- Toothed segment by which a servo rolls a camera frame up to 32° each way.
- Datum: the roll axis, angles from straight up.
- Pinion: 17 teeth, module 1.5, 20° pressure angle, centred 99.75 mm straight up.
- Bolts flat to a ring plate of 75 mm inside and 89 mm outside radius, with M3 bolts at 80.5 mm radius, at -30°, 0° and 30°.
- The pinion's teeth lie between 2.9 and 7.9 mm from the ring's face.
- Rollers run on both edges of the ring, at 75 and 89 mm, and overlap the segment's side by 0.7 mm. They must not touch it.
- 5 mm spacers stand on the ring at 82 mm radius, at ±47°.
- Peak torque 5.8 N m. Dry, unlubricated. One required.

The centre distance gives 2 × 99.75 / 1.5 − 17 = 116 teeth for a full circle. I need only 32° each way plus room for the mesh, so I keep 25 teeth. The segment ends at 38.8° on each side, in the middle of a gap, well before the spacers.

The pinion works up to 7.9 mm from the ring, so the sector is 8 mm thick and reaches it without a separate spacer. Its tooth tips are at 88.5 mm and its inner edge at 76.5 mm, which clears the rollers by 0.5 and 1.5 mm.

Acetal suits a dry gear. At 5.8 N m the tooth force is 5.8 / 0.087 = 67 N, which is light for a 5 mm mesh. The blank is routed from sheet with its three 3.2 mm bolt holes, then hobbed. About 3 mm of material stays between the holes and the tooth roots.

The part in build123d (millimetres):

```python
"""Roll sector."""

from math import acos, cos, degrees, pi, radians, sin, tan
from build123d import *

M3_CLEAR = 3.2
RING_R = 89
MODULE, PRESSURE_ANGLE, BACKLASH = 1.5, 20, 0.05
SECTOR_TEETH = 116
SECTOR_T, SECTOR_IN_R, SECTOR_PITCHES, SECTOR_BOLT_R, SECTOR_BOLTS = 8, 76.5, 12, 80.5, (-30, 0, 30)
SIDES = (-1, 1)


def polar(radius, angle):
    return radius * cos(radians(angle)), radius * sin(radians(angle))


def from_crown(radius, angle):
    """A point on an arch, so many degrees from its top."""
    return polar(radius, 90 - angle)


def sector_bolts():
    return [from_crown(SECTOR_BOLT_R, a) for a in SECTOR_BOLTS]


def tip_diameter(teeth):
    return MODULE * (teeth + 2)


def tooth_gaps(teeth, numbers):
    """Involute gaps of a spur gear that has a tooth on +x."""
    pitch, alpha = MODULE * teeth / 2, radians(PRESSURE_ANGLE)
    base, root, past = pitch * cos(alpha), pitch - 1.25 * MODULE, pitch + 1.2 * MODULE
    involute = lambda a: tan(a) - a
    half = lambda r: degrees((pi * MODULE + 2 * BACKLASH) / (4 * pitch) - involute(alpha) + involute(acos(min(base / r, 1))))
    start = max(base, root + 0.2 * MODULE)
    radii = [start + (past - start) * (k / 5) ** 1.5 for k in range(6)]
    with BuildSketch() as gap:
        with BuildLine():
            for s in SIDES:
                Spline([polar(r, s * half(r)) for r in radii])
                Polyline(polar(start, s * half(start)), *([polar(root + 0.2 * MODULE, s * half(start))] if base > root + 0.3 * MODULE else []), polar(root, s * half(start) * 0.55))
            Line(polar(root, -half(start) * 0.55), polar(root, half(start) * 0.55))
            Line(polar(past, -half(past)), polar(past, half(past)))
        make_face()
    return Sketch([gap.face().rotate(Axis.Z, (k + 0.5) * 360 / teeth) for k in numbers])


def sector_blank():
    """Ends in the middle of a gap on each side."""
    half = (SECTOR_PITCHES + 0.5) * 360 / SECTOR_TEETH
    with BuildSketch() as blank:
        Circle(tip_diameter(SECTOR_TEETH) / 2)
        Circle(SECTOR_IN_R, mode=Mode.SUBTRACT)
        Polygon((0, 0), from_crown(2 * RING_R, half), from_crown(2 * RING_R, -half), align=None, mode=Mode.INTERSECT)
        with Locations(*sector_bolts()):
            Circle(M3_CLEAR / 2, mode=Mode.SUBTRACT)
    return blank.sketch


top = SECTOR_TEETH // 4
with BuildPart() as sector:
    with BuildSketch():
        add(sector_blank())
        add(tooth_gaps(SECTOR_TEETH, range(top - SECTOR_PITCHES - 1, top + SECTOR_PITCHES + 1)), mode=Mode.SUBTRACT)
    extrude(amount=SECTOR_T)

result = sector.part
```
